- One of four pins that carry a sprung plate on a gripper; the plate moves down 5.5 mm and back.
- Datum: a step inside the housing's bore, facing down, which stops the pin on its way up.
- Guide: above the step, bore of 7 in hard anodised aluminium, 22 long. Below it the bore is 7.9.
- Plate, fully out: underside 27.5 above the step. In it is a seat 1.8 deep and 6 wide, with rounded ends, 9 long. A countersunk M4 x 10 screw comes from above, and nobody can reach the pin to hold it.
- Spring below: 7.3 outside, 6.1 inside, pushing with 2.3 to 3.7 N.
- The pins stand 77 x 43 apart on one rigid plate and must not jam.
- 1600 a year, greased, in oil mist.

With under 4 N behind each pin, friction and squareness matter more than strength. The shank is 6.88 mm in the 7 mm guide, and that 0.12 mm takes up small errors in pitch between four pins on one plate.

I turn the pin from 16MnCr5 and case harden it, with only the threaded hole stopped off, so that 0.3 mm of case is left after grinding. The shank needs it alongside the thread too: the thread reaches down to 20.8 mm above the stop, and with the plate down the shank runs in the guide right up to the flats, at 27.3 mm. Then I grind shank and upper end. That end sits on the floor of the plate's seat and sets the pin upright, so it must be square to the shank. Two flats 5.8 mm apart fit the 6 mm seat and hold the pin while the screw is tightened.

From stop to upper end it measures 27.5 + 1.8 = 29.3 mm. The head below is 7.6 mm: it passes the 7.9 mm bore and catches the step by 0.3 mm all round. A groove above the head gives the grinding wheel its run-out. Under the head a 5.8 mm spigot centres the spring.

The model, in build123d:

```python
"""Guide pin."""

from math import radians, tan
from typing import NamedTuple
from build123d import *

class Drilling(NamedTuple):
    """A hole: diameter, depth at full diameter, countersunk mouth, metric thread, its depth, and the point's angle."""
    d: float
    depth: float
    mouth: float = 0
    thread: float = 0
    thread_depth: float = 0
    point: float = 140

    @property
    def tip(self):
        return round(self.d / 2 / tan(radians(self.point / 2)), 3)


TOP_Z = 81
PUSHER_STROKE = 5.5
PLATE_Z = TOP_Z + PUSHER_STROKE
PIN_BORE = 7
PIN_D = PIN_BORE - 0.12  # play for the pitch and squareness of four pins on one plate
PIN_FLATS, PIN_FLATS_H = 5.8, 2  # key the pin to the plate, so that its screw is done and undone from above alone
PIN_SEAT_H = 1.8
PIN_STOP_Z, PIN_HEAD_D, PIN_HEAD_H, PIN_SPIGOT_D, PIN_SPIGOT_H = 59, 7.6, 2.5, 5.8, 2
PIN_RELIEF_D, PIN_RELIEF_W, PIN_EDGE = 6.5, 1.1, 0.3
PIN_L = PLATE_Z + PIN_SEAT_H - PIN_STOP_Z
PIN_THREAD = Drilling(3.3, 11, 4.3, 4, 8.5)
ON_BASE = (Align.CENTER, Align.CENTER, Align.MIN)
UP = (0, 0, 1)


def drill(hole, points, facing):
    """Cuts a Drilling at each point of a face that looks toward facing."""
    r, wide = hole.d / 2, (hole.thread or hole.d) / 2
    side = [(hole.mouth / 2, 0), (wide, wide - hole.mouth / 2)] if hole.mouth else [(wide, 0)]
    if hole.thread:
        side += [(wide, -hole.thread_depth), (r, -hole.thread_depth)]
    outline = [(0, 0), *side, (r, -hole.depth), (0, -hole.depth - hole.tip)]
    cutter = Solid.revolve(Face(Wire.make_polygon([(u, 0, v) for u, v in outline])), 360, Axis.Z)
    add([Plane(point, z_dir=facing) * cutter for point in points], mode=Mode.SUBTRACT)


pin, head, spigot, relief, c = PIN_D / 2, PIN_HEAD_D / 2, PIN_SPIGOT_D / 2, PIN_RELIEF_D / 2, PIN_EDGE
end = -PIN_HEAD_H - PIN_SPIGOT_H
with BuildPart() as guide_pin:
    with BuildSketch(Plane.XZ):
        Polygon((0, end), (spigot - c, end), (spigot, end + c), (spigot, -PIN_HEAD_H), (head, -PIN_HEAD_H), (head, 0),
                (relief, 0), (relief, PIN_RELIEF_W), (pin, PIN_RELIEF_W), (pin, PIN_L - c), (pin - c, PIN_L),
                (0, PIN_L), align=None)
    revolve(axis=Axis.Z)
    drill(PIN_THREAD, [(0, 0, PIN_L)], UP)
    with Locations(*[(0, side * (PIN_FLATS + PIN_D) / 2, PIN_L - PIN_FLATS_H) for side in (-1, 1)]):
        Box(PIN_D, PIN_D, PIN_FLATS_H, align=ON_BASE, mode=Mode.SUBTRACT)

result = guide_pin.part
```
